- Job: rolls along a ceiling or door frame and keeps a wet paint pad a set distance from it.
- Turns on a fixed 7 mm post, square to the pad. Heights from the pad plate's top face: two springy barbs, 8 mm across, have their ledge at 1.1 mm; a 10 mm land ends the post at 5.6 mm.
- The wheel is pushed on from the barbed end.
- The pad's edge is 8.8 mm from the post's axis. The wheel must roll 1 to 1.5 mm beyond it.
- A hood covers the wheel; 10 mm from the axis its inside is 4 mm above the pad plate.
- Load: 50 N knock, radial.
- Splashed with water and emulsion, never greased.
- 400,000 a year, two per tool.

A 20 mm wheel puts its tread 10 - 8.8 = 1.2 mm beyond the pad. It is moulded in acetal, which runs on a plastic post without grease and hardly swells in water.

The bore is 7.2 mm, for 0.2 mm of play on the post. The 8 mm barbs then catch the hub by 0.4 mm a side. A 0.4 mm chamfer at the hub's upper end closes the barbs as the wheel is pushed on.

The hub is 4.2 mm long in a 4.5 mm space, which leaves 0.3 mm of float. It is taller than the rim, so the wheel stays square on its post while the rim, 2.3 mm high, fits under the sloping hood. A 1.6 mm web joins the two and keeps the moulding thin. The tread's corners are rounded 0.3 mm.

The model, in CadQuery:

```python
"""Guide wheel, with its underside at Z = 0; on the post that face meets the barbs' ledge, 1.1 mm above the pad plate.

POST_BARB_Z and POST_ROOT_Z are heights above the pad plate.
"""

import cadquery as cq

EDGE = 0.3  # radius of small edges
POST_D = 7
POST_BARB_Z = 1.1
POST_ROOT_Z = 5.6
WHEEL_D = 20
WHEEL_T, WHEEL_WEB, WHEEL_RIM = 2.3, 1.6, 1.6
HUB_D, HUB_PLAY, HUB_FLOAT, HUB_LEAD = 10, 0.2, 0.3, 0.4

bore, rim, top = (POST_D + HUB_PLAY) / 2, WHEEL_D / 2 - WHEEL_RIM, POST_ROOT_Z - POST_BARB_Z - HUB_FLOAT
section = (
    cq.Sketch()
    .polygon([(bore, 0), (WHEEL_D / 2, 0), (WHEEL_D / 2, WHEEL_T), (rim, WHEEL_T), (rim, WHEEL_WEB), (HUB_D / 2, WHEEL_WEB),
              (HUB_D / 2, top), (bore, top), (bore, 0)])
    .vertices("not <X")
    .fillet(EDGE)
    .reset()
)
wheel = (
    cq.Workplane("XZ")
    .placeSketch(section)
    .revolve(360, (0, 0, 0), (0, 1, 0))
    .faces(">Z")
    .edges(cq.selectors.RadiusNthSelector(0))
    .chamfer(HUB_LEAD)  # leads the barbs in
)

result = wheel
```
